One of two equal supports, either side of a rod end, through which an adjustable stay holds a forklift mast upright.

- Datum: front face of the mast's crossbar for x (positive to the rear), floor for z.
- Crossbar: 20 mm thick, z 930 to 1,030, weldable steel.
- Pin: 20 mm, at x 35, z 1,074.
- Rod end: ball 25 mm wide, eye 46 mm in diameter. Its 27.5 mm shank leaves rearward and starts 20 mm from the pin's centre. The two supports stand 26 mm apart.
- The pin's flag is kept by an M6 screw 27 mm ahead of the pin, at the same height.
- Load: the stay pulls rearward with 5.7 kN, shared by the two.
- The pin must slide in by hand through both.
- 160 pieces a year.

The shank is wider than the gap between the supports, so the nose must stop before it. I end it 19.5 mm behind the pin's centre. That leaves 9.5 mm of steel behind the reamed hole: 2.85 kN over 2 x 9.5 x 12 mm is 12.5 MPa in shear, so the short nose is no problem.

The lug is laser-cut from 12 mm S355. It stands on the crossbar's top and also runs down its rear face to z 940, so the welds lie on two faces at right angles and resist the pull's moment. At the bar's top that moment is 2.85 kN x 44 mm = 125 N m, which gives 21 MPa over the 54.5 mm depth.

Each pair is reamed to 20 mm in line after welding, because weld shrinkage would otherwise keep the pin out. A hole cut at the finished 20 mm would leave the reamer nothing to cut, so the laser cuts it at 19 mm. That leaves 0.5 mm a side, and the welded pair is core-drilled in line to 19.7 mm before reaming. An M6 thread takes the keeper screw. All lugs have it, so there is one shape for both sides of an eye.

The model, in FreeCAD:

```python
"""Tilt lug. Two of them hold a stay's eye in double shear."""

import FreeCAD as App
import Part
from FreeCAD import Vector

PLATE = 20
CROSSBAR_H = 100
CROSSBAR_Z = (150, 590, 980, 2000)
LINK_X0 = 35
LINK_Z = 1074
LINK_PIN = 20
REAMING = 1  # left in the pin's hole, which is core-drilled and reamed in line once the pair is welded on
LUG_NOSE = 19.5
TILT_LUG_T = 12
KEEPER_X = -27


def hole(d, x, z):
    """A round cutter through the lug's thickness."""
    return Part.makeCylinder(d / 2, TILT_LUG_T + 2, Vector(x, -TILT_LUG_T / 2 - 1, z), Vector(0, 1, 0))


top, low = CROSSBAR_Z[2] + CROSSBAR_H / 2, CROSSBAR_Z[2] - CROSSBAR_H / 2 + 10
corners = [(PLATE, low), (PLATE + 15, low), (LINK_X0 + LUG_NOSE, top), (LINK_X0 + LUG_NOSE, LINK_Z + 26), (0, LINK_Z + 26), (0, top), (PLATE, top)]
points = [Vector(x, -TILT_LUG_T / 2, z) for x, z in corners]
lug = Part.Face(Part.makePolygon(points + points[:1])).extrude(Vector(0, TILT_LUG_T, 0))

# the two upper corners, whose edges run through the thickness
upper = [e for e in lug.Edges if abs(e.CenterOfMass.z - (LINK_Z + 26)) < 1e-6 and abs(e.CenterOfMass.y) < 1e-6]
lug = lug.makeFillet(18, upper)

lug = lug.cut(hole(LINK_PIN - REAMING, LINK_X0, LINK_Z))
lug = lug.cut(hole(6, LINK_X0 + KEEPER_X, LINK_Z))

result = lug
Part.show(result)
```
